The wrist body joins a robot's forearm to its hand, which tilts ±125°. Take as datum the point where the tilt axis crosses the forearm's axis. The forearm ends 330 mm behind it in a ring of 205 mm diameter with a 132 mm spigot and six M8 threads on 186 mm, 50° apart, with the wide gap on the reducer's side. The hand lies within 110 mm of the tilt axis at its rear and within 72 mm to the side. Its reducer has a 136 mm pilot and a 159 mm flange, which bears on a face 96 mm to the side and has eight M6 screws on 147 mm. A motor with an 80 mm flange, 175 mm long, drives it by a belt of 182.4 mm centres. The motor hangs on a plate that slides to tighten the belt, held by four M6 screws, 36 mm apart along the forearm and 108 mm across it. A cover over the belt is held by six M5 screws. Four cables and hoses leave on the other side. The arm carries 80 kg at a flange 220 mm ahead, and every kilogram here costs lifting torque. Forty a year.

A fork round the hand would be stiff, but the reducer's own bearings can carry the hand from one side. So I draw a tube from the forearm's ring that runs into a single side arm. The motor lies across the tube, its shaft pointing out through the arm, and the belt runs on the outside where it can be reached.

For a hollow shape like this at forty a year, sand casting suits, in A356 for its low weight. Walls are 9 mm, outer faces have 1.5° of draft, and cores form the motor's room and the reducer's bore. The back of the flange at the ring lies along the pattern's draw, and an even 14 mm flange would have no draft there and drag in the sand. So the flange grows 2.7 mm thicker toward the parting, to 16.7 mm. A sharp corner at the tube would invite cracks, so a 45° bevel fills it, 3 mm wide at the parting and 6 mm at top and bottom. Spot faces of 17 mm bring the flange back to 14 mm under its six screws and give their washers a square seat; they cut up to 2 mm into the bevel's foot. The other seats are milled: the ring's face and spigot, the reducer's face and bore, and the belt side at 126 mm.

The side arm begins at 76 mm, 4 mm clear of the hand. The weak place is where tube and arm meet round the motor's mouth, so the tube keeps its full wall there, with a 3 mm blend. I estimate 42 MPa in motion, still to be tested.

The part in FreeCAD (millimetres):

```python
"""Wrist body."""

import math
import FreeCAD as App
import Part
from FreeCAD import Vector

PITCH = {5: 0.8, 6: 1}
TAP_DRILL = {5: 4.2, 6: 5}
CLEAR = {8: 9}


class MARK:  # zero marks of the joints
    d = 4
    deep = 2
    inset = 12


LEAD_IN = 1
DRAFT = 1.5
STOCK = 2.5  # on cast faces that are machined
BLEND = 3  # in the inside corners of castings


class R5:
    pilot = 136
    flange_at = 10
    flange_t = 18
    pcd = 147
    count = 8
    screw = 6


class RING:
    d = 205
    face = -330
    spigot = 132
    spigot_l = 5
    pcd = 186
    flange = 14
    angles = (55, 105, 155, 205, 255, 305)


WRIST_ROWS = [(-324, -81, 81, -81, 81, 2, 0), (-280, -80, 80, -79, 79, 2.2, 0), (-215, -80, 104, -70, 70, 3.2, 0), (-126, -77, 104, -56, 56, 4.5, 0)]  # the tube runs into the side arm all round the motor's mouth


class SIDE_ARM:
    inner = 76
    output = 68
    seat = 126
    r = 98
    rear = -217
    rear_z = 45
    rear_r = 35
    well = 162
    mouth = (92, 88)
    wall = 9
    screws = ((58, 66), (-75, 81), (-222, 68))
    port = -262
    port_d = 30


class BELT:  # HTD 5M
    centres = 182.4


class J5_PLATE:
    holes = (36, 108)


X = Vector(1, 0, 0)
Y = Vector(0, 1, 0)
Z = Vector(0, 0, 1)


def prism(points, way):
    return Part.Face(Part.makePolygon(points + points[:1])).extrude(way)


def turn(profile, axis, origin=Vector(0, 0, 0)):
    """Revolves a profile of (radius, height) about an axis along X or Y."""
    points = [origin + Z * r + axis * h for r, h in profile]
    return Part.Face(Part.makePolygon(points + points[:1])).revolve(origin, axis, 360)


def drilled(spots, along, d, depth):
    """A drilled hole ends in the drill's point."""
    r = d / 2
    profile = [(0, 0), (r, 0), (r, depth), (0, depth + r / math.tan(math.radians(59)))]
    return [turn(profile, along, spot) for spot in spots]


def clearance(spots, along, m, wall):
    return drilled(spots, along, CLEAR[m], wall + 1)


def tapped(spots, along, m, grip):
    """Threads that run two pitches past a screw's tip, or past the wall."""
    thread = math.ceil(grip + 2 * PITCH[m])
    depth = thread + math.ceil(2 * PITCH[m])
    r = TAP_DRILL[m] / 2
    profile = [(0, 0), (m / 2, 0), (m / 2, thread), (r, thread), (r, depth), (0, depth + r / math.tan(math.radians(59)))]
    return [turn(profile, along, spot) for spot in spots]


def counterbored(spots, along, d, depth):
    return [turn([(0, 0), (d / 2, 0), (d / 2, depth), (0, depth)], along, spot) for spot in spots]


def zero_mark(spot, along):
    """A dimple, drilled from 1 mm off the surface; it lines up with its fellow on the next link."""
    return drilled([spot - along], along, MARK.d, MARK.deep + 1)


def grid(xs, ys, zs):
    return [Vector(x, y, z) for x in xs for y in ys for z in zs]


def pair(size, about=0):
    return about - size / 2, about + size / 2


def scatter(d):
    """Of a milled or turned diameter."""
    return round(0.05 + d / 2500, 2)


def bore_for(pilot):
    """Takes the ground pilot of a bought unit."""
    return pilot + scatter(pilot)


def seat(d, z0, z1):
    """A bore from its mouth at z0 to z1, with a lead-in."""
    way = math.copysign(LEAD_IN, z1 - z0)
    return [(0, z0), (d / 2 + LEAD_IN, z0), (d / 2, z0 + way), (d / 2, z1), (0, z1)]


def hull(circles, y):
    """The outline, at height y, of a band laid round circles (x, z, radius), given in order from x towards z."""
    circles = [(Vector(x, y, z), r) for x, z, r in circles]
    spans = list(zip(circles, circles[1:] + circles[:1]))
    normals = [math.atan2((q - p).z, (q - p).x) - math.acos((r - s) / (q - p).Length) for (p, r), (q, s) in spans]

    def on(centre, r, a):
        return centre + Vector(math.cos(a), 0, math.sin(a)) * r

    edges = []
    for ((p, r), (q, s)), come, go in zip(spans, normals[-1:] + normals, normals):
        edges.append(Part.Arc(on(p, r, come), on(p, r, come + (go - come) % math.tau / 2), on(p, r, go)).toShape())
        edges.append(Part.LineSegment(on(p, r, go), on(q, s, go)).toShape())
    return Part.Face(Part.Wire(edges))


def corners(xs, ys, r):
    return [(xs[1] - r, ys[0] + r, r), (xs[1] - r, ys[1] - r, r), (xs[0] + r, ys[1] - r, r), (xs[0] + r, ys[0] + r, r)]


def lean(height):
    return height * math.tan(math.radians(DRAFT))


def spline(points, start, end):
    """A smooth cubic through points at parameters 0, 1, 2..., with the given derivatives at its ends."""
    last = len(points) - 1
    c, g = [0.0], [start]
    for i in range(1, last):
        c.append(1 / (4 - c[-1]))
        g.append(((points[i + 1] - points[i - 1]) * 3 - g[-1]) * c[-1])
    slopes = [end]
    for i in reversed(range(last)):
        slopes.append(g[i] - slopes[-1] * c[i])
    slopes = slopes[::-1]
    after = [p + m * (1 / 3) for p, m in zip(points, slopes)]
    before = [p - m * (1 / 3) for p, m in zip(points, slopes)]
    poles = [points[0], after[0], *(after[i] * 2 - before[i + 1] for i in range(1, last)), before[last], points[last]]
    curve = Part.BSplineCurve()
    curve.buildFromPolesMultsKnots(poles, [4] + [1] * (last - 1) + [4], [float(k) for k in range(last + 1)], False, 3)
    return curve.toShape()


def outline_at(x, y0, y1, z0, z1, n, mid, slope):
    """The outline across X at x: y0 to y1 wide at height mid, z0 to z1 high. n: 2 an ellipse, 3 full, 6 nearly square. Both halves lean in from mid by slope, the draft."""
    y, half, edges = (y0 + y1) / 2, (y1 - y0) / 2, []
    for high in (z1 - mid, z0 - mid):
        inward = min(slope * abs(high), 0.6 * half)
        fine = []
        for k in range(401):
            t = k * math.pi / 400
            rise = abs(math.sin(t)) ** (2 / n) if 0 < k < 400 else 0
            fine.append(Vector(x, y + (half - inward * rise) * math.copysign(abs(math.cos(t)) ** (2 / n), math.cos(t)), mid + high * rise))
        run = [0.0]
        for a, b in zip(fine, fine[1:]):
            run.append(run[-1] + (b - a).Length)
        points = [fine[0]]
        for k in range(1, 12):
            s = run[-1] * k / 12
            i = sum(v <= s for v in run) - 1
            points.append(fine[i] + (fine[i + 1] - fine[i]) * ((s - run[i]) / (run[i + 1] - run[i])))
        points.append(fine[-1])
        ways = [Vector(0, -inward, way * high).normalize() * (run[-1] / 12) for way in (1, -1)]
        edges.append(spline(points, *ways))
    return Part.Wire(edges)


def rounded(s, depth):
    """Rows that close the end s over depth: a barrel about y."""
    x, y0, y1, z0, z1, n, mid = s
    out = []
    for f in (0.12, 0.2, 0.3, 0.4, 0.5, 0.6, 0.7, 0.8, 0.87, 0.93, 0.97, 0.99, 1):
        out.append((x + depth * (1 - math.sqrt(1 - f * f)), y0, y1, mid + (z0 - mid) * f, mid + (z1 - mid) * f, n, mid))
    return out


def even(rows):
    """Rows at even steps, on curves that pass through the given ones and never overshoot them: a loft through uneven sections bulges."""
    steps = [math.hypot(b[0] - a[0], max(abs(v - u) for u, v in zip(a[1:5], b[1:5]))) for a, b in zip(rows, rows[1:])]
    rates = [[(v - u) / h for u, v in zip(a, b)] for a, b, h in zip(rows, rows[1:], steps)]
    slopes = [rates[0], *([2 * p * q / (p + q) if p * q > 0 else 0 for p, q in zip(a, b)] for a, b in zip(rates, rates[1:])), rates[-1]]
    out, count = [], min(max(round(sum(steps) / 15), 20), 40)
    for i in range(count):
        s, k = i * sum(steps) / (count - 1), 0
        while k < len(steps) - 1 and s > steps[k]:
            s, k = s - steps[k], k + 1
        t, h = s / steps[k], steps[k]
        out.append([(1 + 2 * t) * (1 - t) ** 2 * a + t * (1 - t) ** 2 * h * p + t * t * (3 - 2 * t) * b + t * t * (t - 1) * h * q for a, b, p, q in zip(rows[k], rows[k + 1], slopes[k], slopes[k + 1])])
    return out


def laid(rows, wall, end):
    if wall:
        def slope(k, i):
            a, b = rows[max(k - 1, 0)], rows[min(k + 1, len(rows) - 1)]
            return (b[i] - a[i]) / (b[0] - a[0])

        rows = [(r[0], *(r[i] + wall * math.hypot(1, slope(k, i)) * (1 if i % 2 else -1) for i in range(1, 5)), *r[5:]) for k, r in enumerate(rows)]
    last = (rows[-1][0] - wall, *rows[-1][1:])
    return even(rows[:-1] + rounded(last, -max(end - wall, 1))[::-1])


def body(rows, wall=0, end=16):
    """A smooth solid along X through rows (x, y0, y1, z0, z1, n, mid).
    end: the depth over which the last x is closed, round about y; the first is cut square.
    With wall: the room inside."""
    rows = laid(rows, wall, end)
    near = [(rows[max(k - 1, 0)], rows[min(k + 1, len(rows) - 1)]) for k in range(len(rows))]
    steep = [min(math.hypot(1, max(abs(b[1] - a[1]), abs(b[2] - a[2])) / (b[0] - a[0])), 4) for a, b in near]
    wires = [outline_at(*r, math.tan(math.radians(DRAFT)) * s) for r, s in zip(rows, steep)]
    return Part.makeLoft(wires, True, False, False, 8)


def seat_z(r):
    return r.flange_at + r.flange_t


def case_spots(r, y):
    """Points on the bolt circle, evenly spaced from half a step off the x axis."""
    angles = [math.radians(360 * (k + 0.5) / r.count) for k in range(r.count)]
    return [Vector(r.pcd / 2 * math.cos(a), y, r.pcd / 2 * math.sin(a)) for a in angles]


def ring_spots(x):
    angles = [math.radians(a) for a in RING.angles]
    return [Vector(x, RING.pcd / 2 * math.cos(a), RING.pcd / 2 * math.sin(a)) for a in angles]


PRINT = 45  # a core reaches so far into the sand


def barrel_core(d, z0, z1):
    """A core that lies in the parting; its ends are cones, so that the pattern draws."""
    return [(0, z0 - d / 30), (d / 2, z0), (d / 2, z1), (0, z1 + d / 30)]


def side_arm_outline(y):
    a = SIDE_ARM
    return hull([(0, 0, a.r), *((a.rear - 2 * (z == 0), z, a.rear_r) for z in (a.rear_z, 0, -a.rear_z))], y)


def cover_screws(y):
    return [Vector(x, y, side * z) for x, z in SIDE_ARM.screws for side in (1, -1)]


def j5_plate_screws(y):
    return grid(pair(J5_PLATE.holes[0], -BELT.centres), [y], pair(J5_PLATE.holes[1]))


def wrist_body_skin():
    a, face, back, r = SIDE_ARM, RING.face, RING.face + RING.flange, RING.d / 2
    ridge, tube = back + lean(r), WRIST_ROWS[0][2]

    flange = turn([(0, face), (r, face), (r, back - 2), (r - 6, back + 4), (0, back + 4)], X)
    # draft on its back, which is thickest at the parting
    points = [(ridge, 0), (back, r), (back + 5, r), (back + 5, -r), (back, -r)]
    flange = flange.cut(prism([Vector(x, -r, z) for x, z in points], Y * (2 * r)))
    # bevel in the corner with the tube
    flange = flange.fuse(turn([(0, ridge - 2 * BLEND), (tube + 3 * BLEND, ridge - 2 * BLEND), (tube - BLEND, ridge + 2 * BLEND), (0, ridge + 2 * BLEND)], X))

    arm = side_arm_outline(a.inner).extrude(Y * (a.seat - a.inner))
    # draft on the inner face
    high = a.r + 1
    points = [(a.inner, 0), (a.inner + lean(high), high), (0, high), (0, -high), (a.inner + lean(high), -high)]
    arm = arm.cut(prism([Vector(face, y, z) for y, z in points], X * (-2 * face)))

    barrel = body(WRIST_ROWS)
    skin = arm.fuse(barrel)
    # the corner where the tube runs into the arm
    old = Part.makeCompound(arm.Edges + barrel.Edges)
    corner = []
    for e in skin.Edges:
        middle = Part.Vertex(e.valueAt((e.FirstParameter + e.LastParameter) / 2))
        if old.distToShape(middle)[0] > 0.001:
            corner.append(e)
    return skin.makeFillet(BLEND, corner).fuse(flange)


def wrist_body_cores():
    a = SIDE_ARM
    room = body([(RING.face + RING.flange + 2, *WRIST_ROWS[0][1:]), *WRIST_ROWS[1:]], a.wall)
    room = room.fuse(turn(barrel_core(RING.spigot - 2 * STOCK, RING.face - PRINT, RING.face + 30), X))
    mouth = hull(corners(pair(a.mouth[0], -BELT.centres), pair(a.mouth[1]), 12), 30)
    room = room.fuse(mouth.extrude(Y * (a.seat + PRINT - 30)))

    well, r, floor = a.well / 2 - STOCK, R5.pilot / 2 - STOCK, a.output + seat_z(R5) - STOCK
    bore = turn([(0, a.inner - PRINT - 5), (well, a.inner - PRINT), (well, floor), (r, floor), (r, a.seat + PRINT), (0, a.seat + PRINT + 5)], Y)
    return room, bore


a = SIDE_ARM
floor = a.output + seat_z(R5)
wrist = wrist_body_skin()
for core in wrist_body_cores():
    wrist = wrist.cut(core)
wrist = wrist.cut(turn(seat(RING.spigot, RING.face, RING.face + RING.spigot_l + 2), X))
wrist = wrist.cut(turn([(0, a.inner - 1), (a.well / 2, a.inner - 1), (a.well / 2, floor), (0, floor)], Y))
wrist = wrist.cut(turn(seat(bore_for(R5.pilot), floor, a.seat), Y))

WRIST_HOLES = [
    clearance(ring_spots(RING.face), X, 8, RING.flange),
    counterbored(ring_spots(RING.face + RING.flange + 4), -X, 17, 4),  # square seats for the washers on the flange's drafted back
    tapped(case_spots(R5, floor), Y, R5.screw, 14),
    tapped(cover_screws(a.seat), -Y, 5, 12),
    tapped(j5_plate_screws(a.seat), -Y, 6, 11),
    zero_mark(Vector(a.r, a.inner + MARK.inset, 0), -X),
    counterbored([Vector(a.port, WRIST_ROWS[0][1] - 2, 0)], Y, a.port_d, 20),  # cables
    drilled(case_spots(R5, a.seat), -Y, TAP_DRILL[R5.screw], a.seat - floor + STOCK),  # for the screws that hold the casting on the mill
]
for holes in WRIST_HOLES:
    wrist = wrist.cut(holes)

result = wrist.removeSplitter()
Part.show(result)
```
